Between the two side plates of a robot finger's first bone sits a filler that meets the held object, so that the plates' edges do not. The thumb uses the same piece.

- Datum: the knuckle axis; x along the bone, y toward the object.
- The side plates are 6 mm apart, with edges at y = ±3.5, and screwed to fixed spacers. The pad must not be clamped by them.
- At (0, 0) a bush of 4.03 mm outside diameter projects 2 mm inward from each plate.
- At (30, 0) a 3.07 mm steel sleeve crosses the gap. Another link needs the space beyond x = 33.
- A servo's case passes behind, at y = −4.
- Grip: up to 45 N on the middle of the face.
- On the thumb, a stop tongue 5.4 mm wide can strike the face at x = 3.7 with up to 145 N.
- 500 a year, indoors.

The pad is a spacer with a face, loaded mostly in compression. PA12, powder printed, is tough enough for the stop and kind to objects, and 500 small pieces do not call for a mould.

It is 5.7 mm thick in the 6 mm gap, and its holes are 4.3 and 3.4 mm. It therefore floats by about 0.3 mm on the bushes and the sleeve, and no screw can squeeze it.

The gripping face stands at y = 4.7, 1.2 mm proud of the plates, with 1.5 mm rounded ends. It is flat from x = 2, so the stop tongue meets a flat. The 145 N then passes to about 3.7 mm of bush length: 145 / (4 × 3.7) is 10 MPa.

The back edge stays inside the plates' outline, at 3.3 mm by the knuckle and 2.8 mm at the far end. That leaves at least 0.7 mm to the servo. The grip load bends the pad to about 6 MPa.

CAD program (CadQuery, mm):

```python
"""Proximal pad."""

import math
import cadquery as cq

HUB_R = 3.5
INNER_GAP = 6
PIVOT_HOLE = 3.1
SEAT_D = 4
PAD_SCREW = 30
GRIP_Y = HUB_R + 1.2  # the gripping face, proud of the plates; a cylinder of 45 or more, held at x = 22, lies clear of the link beyond the pad
PAD_PLAY, PAD_CORNER = 0.3, 1.5  # the nylon pads float between plates that sleeves keep apart


def polar(r, angle, origin=(0, 0)):
    return origin[0] + r * math.cos(math.radians(angle)), origin[1] + r * math.sin(math.radians(angle))


def heading(a, b):
    return math.degrees(math.atan2(b[1] - a[1], b[0] - a[0]))


def belt(*circles):
    """The outline of a belt laid anticlockwise round circles (x, y, r)."""
    pairs = list(zip(circles, circles[1:] + circles[:1]))
    out = [heading(a, b) + math.degrees(math.asin((a[2] - b[2]) / math.dist(a[:2], b[:2]))) - 90 for a, b in pairs]
    wire = cq.Workplane("XY").moveTo(*polar(circles[-1][2], out[-1], circles[-1]))
    for a, before, after in zip(circles, out[-1:] + out, out):
        turn = (after - before) % 360
        wire = wire.lineTo(*polar(a[2], before, a)).threePointArc(polar(a[2], before + turn / 2, a), polar(a[2], after, a))
    return wire.close()


root, end, flank = HUB_R - 0.2, HUB_R - 0.7, GRIP_Y - PAD_CORNER
outline = belt((0, 0, root), (PAD_SCREW, 0, end), (PAD_SCREW, flank, PAD_CORNER), (2, flank, PAD_CORNER))

result = (
    outline
    .moveTo(0, 0).circle((SEAT_D + PAD_PLAY) / 2)
    .moveTo(PAD_SCREW, 0).circle((PIVOT_HOLE + PAD_PLAY) / 2)
    .extrude(INNER_GAP - PAD_PLAY)
)
```
